Needed: the right half of the cover over a machine's lifting arm, beside a patient's foot. Lengths run from the ankle axis toward the cabinet; widths run from the arm's middle plane.

- It bears on a flat frame plate whose outer face is at 46 mm and which is 110 mm high. M4 threads lie at 125 and 270 mm, 36 mm above and below the centre line.
- A round flange of 90 mm on the ankle axis stays visible.
- A 15 mm thick steel sector, centred on the middle plane, must be reachable round the tip. It is up to 69.5 mm in radius as far as 10 mm; behind that its feet run on under the cover to 78 mm, 65 mm above and below the centre line.
- A plunger body of 16 mm swings round the tip on the middle plane, and reaches in to 66 mm from the ankle axis.
- A 19 mm square switch seat comes up through the top on the middle plane, at 102 mm.
- A grease gun reaches the gears at 100 mm on the centre line.
- A white panel, 1 mm thick and 103 mm high, is taped over the flat side. It hides the screws and the grease hole, and peels off for service.
- The cover ends at 355 mm and meets the left half at the middle plane.
- No sharp edges; wiped daily. 200 a year.

A smooth, closed shape over 400 mm long at 200 a year suits vacuum forming, so this is 3 mm ABS drawn over one form. The walls have 3 degrees of draft and the outer edge a 12 mm radius, which helps the sheet to stretch and is kind to a leg.

The flat side lies 49 mm from the middle plane. Less the wall, that puts its inner face on the frame plate at 46 mm, where four countersunk M4 screws pull it down without bending it.

The openings are cut on a router after forming. A 92 mm hole leaves 1 mm round the flange. The edge round the tip is cut back to 8.5 mm from the middle plane, which leaves 1 mm beside the sector and 0.5 mm beside the plunger. A notch in the top edge clears the switch seat, and a 12 mm hole admits the grease gun. The long edges stop 0.3 mm short of the middle plane, for an even seam. The router leaves its edges square, which would miss the need for no sharp edges, so each outer edge that it cuts is then broken by 0.5 mm with a hand scraper. This widens the gaps by 0.5 mm at the surface only, and is left off the model.

The model, in build123d:

```python
"""Right arm shell."""

import functools
import math
from build123d import *

WALL = 3  # formed ABS
SEAM = 0.6
SHELL_R, SHELL_ROOT, SHELL_HALF, SHELL_L, SHELL_EDGE, SHELL_DRAFT = 70, 76, 49, 355, 12, 3
SLOT_HALF, SLOT_END = 8.5, 12  # the slot round the arm's tip
GREASE_Y = 100
GREASE_PORT = 12
SEAT_FLANGE = 90
MAGNET_Y = 102
MAGNET_W = 19


def tan(degrees):
    return math.tan(math.radians(degrees))


def polar(r, degrees, centre=(0, 0)):
    return (centre[0] + r * math.cos(math.radians(degrees)), centre[1] + r * math.sin(math.radians(degrees)))


def meet(p, a, q, b):
    """Where the line through p at a degrees crosses the line through q at b degrees."""
    (ux, uy), (vx, vy) = polar(1, a), polar(1, b)
    return polar(((q[0] - p[0]) * vy - (q[1] - p[1]) * vx) / (ux * vy - uy * vx), a, p)


def heading(p, q):
    return math.degrees(math.atan2(q[1] - p[1], q[0] - p[0]))


def outline(corners, inset=0):
    """A face from corners (x, y) or (x, y, radius), listed anticlockwise, drawn inset further in."""
    points = []
    for a, b, c in zip([corners[-1], *corners], corners, [*corners[1:], corners[0]]):
        first, second = heading(a, b), heading(b, c)
        convex = math.sin(math.radians(second - first)) > 0
        radius = b[2] - (inset if convex else -inset) if len(b) > 2 and b[2] else 0
        points.append((meet(polar(inset, first + 90, b), first, polar(inset, second + 90, b), second), radius))
    with BuildSketch(mode=Mode.PRIVATE) as face:
        Polygon(*[p for p, _ in points], align=None)
        for p, radius in points:
            if radius:
                fillet(face.vertices().sort_by_distance((*p, 0))[0], radius)
    return face.sketch


CLEAR = {3: 3.4, 4: 4.5, 5: 5.5, 6: 6.6, 8: 9}


def tapered(face, start, end, degrees):
    """A side view drawn out along x, with draft."""
    with BuildPart(mode=Mode.PRIVATE) as body:
        extrude(face, amount=end - start, dir=(0, 0, 1))
        draft([f for f in body.faces() if abs(f.normal_at().Z) < 0.5], Plane.XY, degrees)
    return Plane.YZ.offset(start) * body.part


@functools.cache
def shell_body(inset, back=0):
    """Half the arm, from back behind its parting; it runs on past the root."""
    with BuildPart(mode=Mode.PRIVATE) as body:
        side = [(-SHELL_R, 0.5 - SHELL_R, SHELL_R - 1), (SHELL_L + 40, -SHELL_ROOT, 25), (SHELL_L + 40, SHELL_ROOT, 25), (-SHELL_R, SHELL_R - 0.5, SHELL_R - 1)]
        add(tapered(outline(side, inset - back * tan(SHELL_DRAFT)), -back, SHELL_HALF - inset, SHELL_DRAFT))
        fillet(body.faces().sort_by(Axis.X)[-1].edges(), SHELL_EDGE - inset)
    return body.part


SHELL_SCREWS = [(y, z) for y in (125, 270) for z in (-36, 36)]  # under the white panel
s = 1

# the outer edges that the router cuts are broken by 0.5 with a scraper; they are drawn square
with BuildPart() as shell:
    add(shell_body(0))
    add(shell_body(WALL, 5), mode=Mode.SUBTRACT)
    split(bisect_by=Plane.XZ.offset(-SHELL_L), keep=Keep.TOP)
    split(bisect_by=Plane.YZ.offset(SEAM / 2), keep=Keep.TOP)
    with Locations((0, SLOT_END, 0)):  # half the slot for the index sector
        Box(2 * SLOT_HALF, 200, 200, align=(Align.CENTER, Align.MAX, Align.CENTER), mode=Mode.SUBTRACT)
    with Locations((0, MAGNET_Y, s * SHELL_R)):  # the seat of the magnetic stop comes through
        Box(MAGNET_W + 1, MAGNET_W + 1, 20, mode=Mode.SUBTRACT)
    with Locations(Plane.YZ.offset(SHELL_HALF)):
        Hole(SEAT_FLANGE / 2 + 1, 2 * WALL)
        with Locations(*SHELL_SCREWS):
            CounterSinkHole(CLEAR[4] / 2, 1.12 * 4, 2 * WALL, 90)
        if s > 0:
            with Locations((GREASE_Y, 0)):  # under the panel, a grease gun reaches the gears
                Hole(GREASE_PORT / 2, 2 * WALL)

result = shell.part
```
